In a small fibre plug, the cord's aramid yarn must pull on the plug's body and not on the glass. This piece joins the two.

Take x from its front end, in mm. The plastic body, 4.47 square, surrounds it from x 0 to 4.0 and needs at least 0.7 of wall. Behind the body it may stand out 5.0. There the yarn, 0.05 thick when pressed, is laid round it and clamped from x 4.2 on by a soft metal sleeve. A guide tube 1.1 across, with the fibre inside, slides 1.2 back and forth through the middle and must not rub hard.

The pull is 44 N along the axis, and the cord also twists a little. Indoor use. We need 800,000 a year, fed to the next machine by a bowl feeder.

A turned tube of aluminium 6061-T6 does this job: 2.8 mm across, which leaves 0.83 mm of plastic round it (0.73 mm over the knurl), and 9.0 mm long to use the full room.

The bore is 1.5 mm, 0.2 mm clear of the guide tube all round. Each end has two grooves, 1.0 mm wide and 0.2 mm deep. At the front the plastic fills them; at the rear the sleeve is pressed into them over the yarn. At a groove 2.76 mm² of metal is left, so 44 N gives 16 MPa. One groove's shoulder has 1.63 mm², or 27 MPa on the plastic if it carried everything alone.

The piece is the same either way round, so the feeder need not turn it. The plain band between the pairs of grooves gives a mould something smooth to close on at x 4.0. The outer edges are chamfered 0.15 mm.

Both 0.8 mm end lands have a straight knurl of 22 teeth, pressed 0.1 mm deep, which raises its crests to 3.0 mm across. Without it only friction would keep the round piece from turning in the plastic when the cord twists. At the rear the crests bite into the yarn, so the sleeve's designer is asked for a bore of more than 3.1 mm before clamping, to pass over both.

CAD program (CadQuery, mm):

```python
"""Crimp insert."""

import cadquery as cq

PASSAGE_D = 1.5
INSERT_L = 9.0
INSERT_D = 2.8
INSERT_CHAMFER = 0.15
GROOVE_D, GROOVE_W, KEY_GROOVES = 2.4, 1.0, (0.8, 2.4)
YARN_GROOVES = tuple(INSERT_L - GROOVE_W - x for x in reversed(KEY_GROOVES))
KNURL_L, KNURL_DEPTH, KNURL_TEETH = KEY_GROOVES[0], 0.1, 22
KNURL_D = INSERT_D + 2 * KNURL_DEPTH  # pressed: the crests rise by as much as it is deep


insert = (
    cq.Workplane("YZ")
    .circle(KNURL_D / 2)
    .extrude(INSERT_L)
    .faces("<X or >X")
    .edges()
    .chamfer(INSERT_CHAMFER)
)

# Between the knurled end lands the piece is plain
around_band = (
    cq.Workplane("YZ", origin=(KNURL_L, 0, 0))
    .circle(KNURL_D / 2 + 1)
    .circle(INSERT_D / 2)
    .extrude(INSERT_L - 2 * KNURL_L)
)
insert = insert.cut(around_band)

# Straight knurl on both end lands: 90 degree valleys, cut by squares that stand on edge
for x in (0, INSERT_L - KNURL_L):
    valleys = (
        cq.Workplane("YZ", origin=(x, 0, 0))
        .polarArray(KNURL_D / 2, 0, 360, KNURL_TEETH)
        .polygon(4, 4 * KNURL_DEPTH)
        .extrude(KNURL_L)
    )
    insert = insert.cut(valleys)

for x in KEY_GROOVES + YARN_GROOVES:
    groove = (
        cq.Workplane("YZ", origin=(x, 0, 0))
        .circle(GROOVE_D / 2 + 1)
        .circle(GROOVE_D / 2)
        .extrude(GROOVE_W)
    )
    insert = insert.cut(groove)

passage = cq.Workplane("YZ").circle(PASSAGE_D / 2).extrude(INSERT_L)

result = insert.cut(passage)
```
